A deck that carries a robot's sliding tray between four posts. Datum: floor under the robot's centre; x backward, y right, z up (mm). Upper face z 666.
- Posts: inner faces y ±132 at x ±100; M4 at z 702.
- Slides, 17 x 10, tray between them 240 wide: holes at x 70, −60, −140, z 679.5. Left (−y): M3, fixed. Right: 4 mm shoulder screws.
- Tray load: 20 N at x −320.
- Gearmotor from below: (−168, −12), boss 7, M3 screws 17 apart along y.
- Light gates: (35, −60) and (−175, −60), M3 screws 19 apart along y, openings 13 x 7.5 for their leads' plugs.
- Harness grommet: 44 mm hole at (78, −92). M16 socket: (100, 50).
- Front shell: 3.5 screws at x −187, y ±60, z 634.
- Side panels: M4 at y ±200, x ±10, z 653.
- 2,000 a year, indoors.

Neighbours attach from several sides and at several heights, so a flat plate would need a handful of brackets. Laser-cut and bent steel makes them all from one blank.

The side flanges stand up to z 710. They do three jobs: they bolt to the posts, carry the slides, and stiffen the deck against the tray's load, 20 N × 0.22 m = 4.4 N m about the front posts. With that depth, 1.52 mm sheet is enough at the posts. At x ±25 the flanges stop to let the ears through, and the sheet is flat. The rear posts hold the deck down with 4.4 N m / 0.2 m = 22 N, so 22 N × 0.125 m = 2.75 N m is left at x −25. The two strips beside the window, each 34 mm wide, have a section modulus of 2 × 34 × 1.52² / 6 = 26 mm³. That makes 105 MPa, under the 140 MPa at which the softest mild sheet yields, even before the slides, which are screwed on across the gap, take their share.

Between the flanges, an ear on each side runs out to y ±200 and turns down for the side panel. A front flange turns down for the shell's two screws.

The left slide has 3.4 mm holes and sets the tray's line. The right one has 4.2 mm holes for its shoulder screws. M4 and M3 threads are self-clinching nuts, because the sheet is too thin to tap. Two large windows open the middle. Zinc plating follows bending.

The model, in FreeCAD:

```python
"""Tray deck."""

import math
import FreeCAD as App
import Part
from FreeCAD import Vector

SMALL, MEDIUM, LARGE = 2.2, 2.9, 3.5
CLEAR = {SMALL: 2.5, MEDIUM: 3.2, 3: 3.4, LARGE: 3.9, 4: 4.5, 5: 5.5}
CLINCH_HOLE = {3: 4.2, 4: 5.4, 5: 6.4}
POCKET_SCREWS = [(-10, 653, 200), (10, 653, 200), (0, 285, 215)]  # u, z, depth of the tab; the third is on a lower deck
THIN = 1.52
POST_X = 100
DECK_HALF = 132
TRAY_DECK = 666
DECK_BOLT_Z = (207, 702)
SHELL_U, SHELL_Z, SHELL_D = 60, 634, 187  # the front shell's two screws in the tray deck's flange
SHELL_SCREWS = [(s * SHELL_U, SHELL_Z, SHELL_D) for s in (-1, 1)]
TRUNK = (78, -92)
TRUNK_D = 44
GATE_OPENING = (13, 7.5, 1.5)
HIGH_SOCKET = (100, 50)
SOCKET_THREAD = 16
GEARMOTOR_PITCH = 17
GEARMOTOR_BOSS = 7
TRAVEL = 210
SLIDE_Z = 679.5
FLOAT_D = 4
SLIDE_FIXED_HOLES = (-70, 60, 140)
TRAY_PINION = (12, 168)
FLAG_U, FLAG_D, GATE_PITCH = 60, -35, 19  # flag and slotted light gates that mark the ends

t, top, (_, pocket_z, pocket_d) = THIN, TRAY_DECK, POCKET_SCREWS[0]
X, Y = Vector(1, 0, 0), Vector(0, 1, 0)
UP, DOWN = Vector(0, 0, 1), Vector(0, 0, -1)


def plate(x0, x1, half):
    """A rectangle of the deck's sheet, half to each side of the x axis."""
    return Part.makeBox(x1 - x0, 2 * half, t, Vector(x0, -half, top - t))


def opening(half, low, high, r, u=0):
    """A cutter through the deck for a rectangle with rounded corners."""
    box = Part.makeBox(2 * half, high - low, 3 * t, Vector(u - half, low, top - 2 * t))
    return box.makeFillet(r, [e for e in box.Edges if e.BoundBox.ZLength > 2 * t])


def bore(place, axis, d, length=20):
    """A through hole, to both sides of place."""
    return Part.makeCylinder(d / 2, length, place - axis * (length / 2), axis)


def elbow(start, end, flat, leg, t):
    """A square bend of inner radius t on the outer corner from start to end; flat and leg point along its two sheets."""
    centre = start + (flat + leg) * (2 * t)
    middle = (flat + leg) * math.sqrt(0.5)
    inner, outer = [Part.Arc(centre - leg * r, centre - middle * r, centre - flat * r).toShape() for r in (t, 2 * t)]
    section = Part.Wire([
        inner,
        Part.makeLine(centre - flat * t, centre - flat * (2 * t)),
        outer,
        Part.makeLine(centre - leg * (2 * t), centre - leg * t),
    ])
    return Part.Face(section).extrude(end - start)


def tab(start, end, flat, leg, high, t):
    """A bend with a plain flange, high from the outer corner."""
    start, end = Vector(*start), Vector(*end)
    low = leg * (2 * t)
    points = [start + low, start + leg * high, end + leg * high, end + low]
    flange = Part.Face(Part.makePolygon([*points, points[0]])).extrude(flat * t)
    corners = [e for e in flange.Edges
               if abs(e.Length - t) < 0.01 and (e.CenterOfMass - start).dot(leg) > high - 0.01]
    return [elbow(start, end, flat, leg, t), flange.makeFillet(3, corners)]


TRAY_GATES = [(-FLAG_D - run, -FLAG_U) for run in (0, TRAVEL)]
TRAY_MOTOR = (-TRAY_PINION[1], -TRAY_PINION[0])


def holes(*patterns):
    """Cutters for round holes in the deck; a pattern is (diameter, places)."""
    return [bore(Vector(x, y, top - t / 2), UP, d, 3 * t) for d, places in patterns for x, y in places]


def gearmotor_holes(x, y):
    return (GEARMOTOR_BOSS + 0.1, [(x, y)]), (CLEAR[3], [(x, y + s * GEARMOTOR_PITCH / 2) for s in (-1, 1)])


back, front, ear, nose = POST_X + 14, -150, 21, SHELL_U + 16

parts = [
    plate(-ear, ear, pocket_d - 2 * t),
    plate(2 * t - SHELL_D, 2 * t - SHELL_D + 60, nose),
]
cuts = [opening(55, -95, 95, 15, -72), opening(35, -42, 95, 12, 50)]
length, width, r = GATE_OPENING
cuts += [opening(length / 2, y - width / 2, y + width / 2, r, x) for x, y in TRAY_GATES]
cuts += holes(
    (TRUNK_D, [TRUNK]),
    (CLINCH_HOLE[3], [(x, y + s * GATE_PITCH / 2) for x, y in TRAY_GATES for s in (-1, 1)]),
    *gearmotor_holes(*TRAY_MOTOR),
)
cuts += holes((SOCKET_THREAD + 0.2, [HIGH_SOCKET]))

parts += tab((-SHELL_D, -nose, top), (-SHELL_D, nose, top), X, DOWN, top - SHELL_Z + 8, t)
cuts += [bore(Vector(-d, -u, z), X, CLEAR[LARGE]) for u, z, d in SHELL_SCREWS]

for s in (-1, 1):
    for start, end in ((front, -ear - 4), (ear + 4, back)):
        parts += tab((start, s * DECK_HALF, top - t), (end, s * DECK_HALF, top - t), Y * -s, UP, DECK_BOLT_Z[1] - top + 10, t)
    parts += tab((-ear, s * pocket_d, top), (ear, s * pocket_d, top), Y * -s, DOWN, top - pocket_z + 8, t)

for s in (-1, 1):
    cuts += [bore(Vector(-d, -s * DECK_HALF, SLIDE_Z), Y, CLEAR[3] if s > 0 else FLOAT_D + 0.2, 6) for d in SLIDE_FIXED_HOLES]
    nuts = [(x, DECK_BOLT_Z[1], DECK_HALF) for x in (-POST_X, POST_X)] + POCKET_SCREWS[:2]
    cuts += [bore(Vector(u, -s * d, z), Y, CLINCH_HOLE[4], 6) for u, z, d in nuts]

deck = plate(front, back, DECK_HALF - 2 * t).multiFuse(parts).removeSplitter()
result = deck.cut(cuts).removeSplitter()
Part.show(result)
```
